Design the ring that closes each end of a magnet rotor and gives metal to remove when the rotor is balanced.

- Seat: steel shaft, 80.06 across, with up to 10 mm of length free beside the magnet sleeve
- At the front the ring sits against a collar of the shaft, 92 across and 50 long
- Magnets next to it reach a radius of 58.5, and the ring must not short their field
- A fibre band, wound over the magnets at that radius, laps 6 mm onto the ring
- Stator bore: 120
- Rotor: 16 kg, 2000 rpm, balanced to G2.5
- Temperature: up to 120 °C
- Quantity: 800 a year

A plain steel ring would lead the magnets' field round their ends, so this one is 304 stainless, turned from tube. Its outside is 117 mm, level with the magnets, so the band runs onto it without a step.

At 8 mm wide it takes the band's 6 mm lap and leaves 2 mm bare. For balancing, G2.5 allows this rotor about 190 g mm in all. One hole 8 mm across, drilled 6 deep to the drill's tip at 52 mm radius, removes about 90 g mm, so a few holes correct a good deal. That leaves 2 mm of ring under the tip, and the drill passes the shaft's collar with 2 mm to spare.

The bore is 80 mm, a grip of 0.06. Stainless grows more than the shaft: at 100 K of warming only about 0.02 is left. The band bonded over the ring then keeps it in place.

CAD program (build123d, mm):

```python
"""Balance ring."""

from build123d import *

EDGE = 0.5
CORE_SEAT_D = 80
RING_OD = 117
RING_T = 8


def half_section(points):
    """A sketch to revolve about z, from (radius, z) corners."""
    with BuildSketch(Plane.XZ) as section:
        Polygon(*points, align=None)
    return section.sketch


def turned(outside, inside=None):
    """The half section between two profiles that run from front to rear; solid if there is no inner one."""
    return half_section([*outside, *reversed(inside or [(0, outside[0][1]), (0, outside[-1][1])])])


def ring_profiles(inner_d, outer_d, length, edge, start=0):
    """Outside and inside of a ring with its four edges chamfered."""
    end = start + length
    return [[(r + way * edge, start), (r, start + edge), (r, end - edge), (r + way * edge, end)] for r, way in ((outer_d / 2, -1), (inner_d / 2, 1))]


RING_PROFILES = ring_profiles(CORE_SEAT_D, RING_OD, RING_T, EDGE)

with BuildPart() as ring:
    revolve(turned(*RING_PROFILES), Axis.Z)

result = ring.part
```
